A drone of 12.8 kg, loaded, lands on two parallel skids, 610 mm apart. Design the skid.

- It is glued at its middle into a fitting 40 mm long, with a 15.1 mm bore.
- A bought rubber cap for 15 mm tube closes each end. The caps touch the ground about 5 mm inboard of the tube's ends.
- The drone should stand as firmly fore and aft as sideways, to within a tenth.
- Worst case: the whole weight, 126 N, on one end. The skid must not stay bent.
- It lands on grass, gravel and concrete.
- Weight matters. 40 a year.

Length follows from the stance. At 600 mm the caps touch the ground 590 mm apart, within 4% of the 610 mm between the skids.

The fitting fixes the diameter at 15 mm, which leaves wall and alloy. With the weight on one end, the lever from the fitting's edge is about 275 mm. A 1.2 mm wall has a section modulus of 166 mm³, so the stress is 126 × 275 / 166 = 210 MPa.

6061 would yield at about 167 N, only a third above the static weight, and landings are seldom gentle. 7075 yields near 300 N for the same weight, so I take that. One skid weighs under 90 g.

There are no holes: glue and caps do the holding, and a hole at the fitting would weaken the most loaded section. The tube is only sawn to length, deburred and anodised.

The model, in FreeCAD:

```python
"""Skid tube."""

import FreeCAD as App
import Part
from FreeCAD import Vector

SKID_D = 15
SKID_L = 600
SKID_WALL = 1.2


def tube(d, length, wall):
    outer = Part.makeCylinder(d / 2, length)
    inner = Part.makeCylinder(d / 2 - wall, length)
    return outer.cut(inner)


def make_skid_tube():
    return tube(SKID_D, SKID_L, SKID_WALL)


result = make_skid_tube()
Part.show(result)
```
